We need a part that keeps a motor's front ball bearing in its seat. The datum is the bearing's rear face. The outer ring is 47 mm across, with a flat land from 42 outward; the inner ring, up to 28.6 across, turns with the shaft and must stay free. The hub round the bearing ends 0.1 mm ahead of the datum. It has three M3 threads on a 53.5 mm circle, 120° apart.

Behind the datum there is 5 mm of room, within a 70 mm circle, for the part and its screw heads; the winding's insulators come next. Rearward thrust on the shaft is 98 N. A spring normally outweighs it, but don't count on that. The place is dry, and reaches about 100 °C. Yearly need: 20,000.

A flat ring does this job, blanked in one stroke from 2 mm S355, then tumbled and zinc plated. Bore, outside and holes come from the same compound die, so they stay concentric.

The 41 mm bore covers the whole land of the outer ring and stays 6 mm clear of the turning inner ring. The outside is 63, which leaves 3 mm of steel beyond the 3.4 mm screw holes.

The hub's face lies 0.1 mm ahead of the bearing's, so the screws pull the ring down on a bearing of full width first and grip it. But a bearing of this size may be up to 0.12 mm under its nominal width, and the narrowest would have 0.02 mm of play. It still can't leave its seat, but to grip every bearing the hub's face must be turned 0.15 mm ahead of the datum, within 0.02 mm. Thrust of 98 N is 33 N a screw, at a lever of about 4.5 mm to the middle of the land. Taking 10 mm of ring at each screw, that is 6 x 147 / (10 x 2²) = 22 MPa, far below yield. With 2.4 mm screw heads the stack is 4.4 mm, inside the 5 mm of room.

The part in FreeCAD (millimetres):

```python
"""Bearing retainer."""

import math

import FreeCAD as App
import Part
from FreeCAD import Vector

CLEAR = {2.2: 2.6, 3: 3.4, 4: 4.5}
RETAINER_CIRCLE = 53.5
RETAINER_ANGLE = 90
RETAINER_D, RETAINER_BORE, RETAINER_T = 63, 41, 2


def polar(radius, angle):
    return radius * math.cos(math.radians(angle)), radius * math.sin(math.radians(angle))


def circle_of(radius, count, first=0):
    return [polar(radius, first + 360 * k / count) for k in range(count)]


RETAINER_SCREWS = circle_of(RETAINER_CIRCLE / 2, 3, RETAINER_ANGLE)

part = Part.makeCylinder(RETAINER_D / 2, RETAINER_T)
part = part.cut(Part.makeCylinder(RETAINER_BORE / 2, RETAINER_T))
for x, y in RETAINER_SCREWS:
    part = part.cut(Part.makeCylinder(CLEAR[3] / 2, RETAINER_T, Vector(x, y, 0)))

result = part
Part.show(result)
```
